Inside our sack gripper a stop plate hangs from the roof on four columns. Each column is made of spacers that screw into each other, so that users can change its length. Design the spacer that adds 39 mm.

Its upper end screws into an M6 thread that runs through a 10 mm thick pad. An ejector lies directly on top of the pad, so nothing may come through. Round the thread, the pad's lower face has an O-ring recess, 9.2 mm across, which the spacer must cover and close. The lower end takes another spacer's M6 stud, up to 9.5 mm long, or an M6 x 12 bolt through a 4.76 mm plate.

An airtight sack pushes up with 3.4 kN, shared by four columns, at every pick. Users tighten the spacers to 4 N m with an open spanner. We need 400 a year.

Tightening loads this spacer harder than the sack does. At 4 N m the stud is stretched with about 4 / (0.2 x 0.006) = 3.3 kN. In the 4.6 mm thread relief that is 200 MPa. With about half the torque twisting the same section, the combined stress is near 270 MPa. That is the yield of 6061-T6, so I use 7075-T6, with roughly 500.

It is turned from both ends. The stud is 9.5 mm long, which stays 0.5 mm below the pad's top. The shoulder is 15 mm across and covers the O-ring recess with a ring of about 96 mm². Preload and the sack's 850 N together press on it with at most (3,300 + 850) / 96 = 43 MPa.

The lower end is tapped 12 mm deep, more than either the stud or the bolt needs. Two flats, 13 mm apart and 10 mm long, take the spanner at that end, where a hand reaches them from below.

The part in CadQuery (millimetres):

```python
"""Long post."""

import math
import cadquery as cq

PITCH = {4: 0.7, 5: 0.8, 6: 1.0}
POINT = 1 / math.tan(math.radians(59))  # height of a drill's point for each mm of radius
LEAD_IN = 0.3
PAD_T = 10
LONG_L = 39
SPACER_D, SPACER_AF, SPACER_FLAT_L = 15, 13, 10
STUD_L, RELIEF_D, RELIEF_W, STUD_CHAMFER = PAD_T - 0.5, 4.6, 2, 0.7
SPACER_TAP, TAP_RUNOUT = 12, 3


def blind_m6(face, way, tapped):
    """Half the section of a blind M6 hole that enters at z = face, from its mouth to its point."""
    core, drilled = (6 - PITCH[6]) / 2, tapped + TAP_RUNOUT
    points = [(3 + LEAD_IN, 0), (3, LEAD_IN), (3, tapped), (core, tapped), (core, drilled), (0, drilled + core * POINT)]
    return [(r, face + way * depth) for r, depth in points]


length = LONG_L

r = SPACER_D / 2
post = (
    cq.Workplane("XZ")
    .polyline([
        (0, STUD_L), (3 - STUD_CHAMFER, STUD_L), (3, STUD_L - STUD_CHAMFER), (3, RELIEF_W), (RELIEF_D / 2, RELIEF_W), (RELIEF_D / 2, 0),
        (r - LEAD_IN, 0), (r, -LEAD_IN), (r, LEAD_IN - length), (r - LEAD_IN, -length), *blind_m6(-length, 1, SPACER_TAP)])
    .close()
    .revolve(360, (0, 0, 0), (0, 1, 0))
)
flats = (
    cq.Workplane("XY", origin=(0, 0, -length))
    .pushPoints([(0, way * (SPACER_AF + SPACER_D) / 2) for way in (-1, 1)])
    .rect(SPACER_D, SPACER_D)
    .extrude(SPACER_FLAT_L)
)

result = post.cut(flats)
```
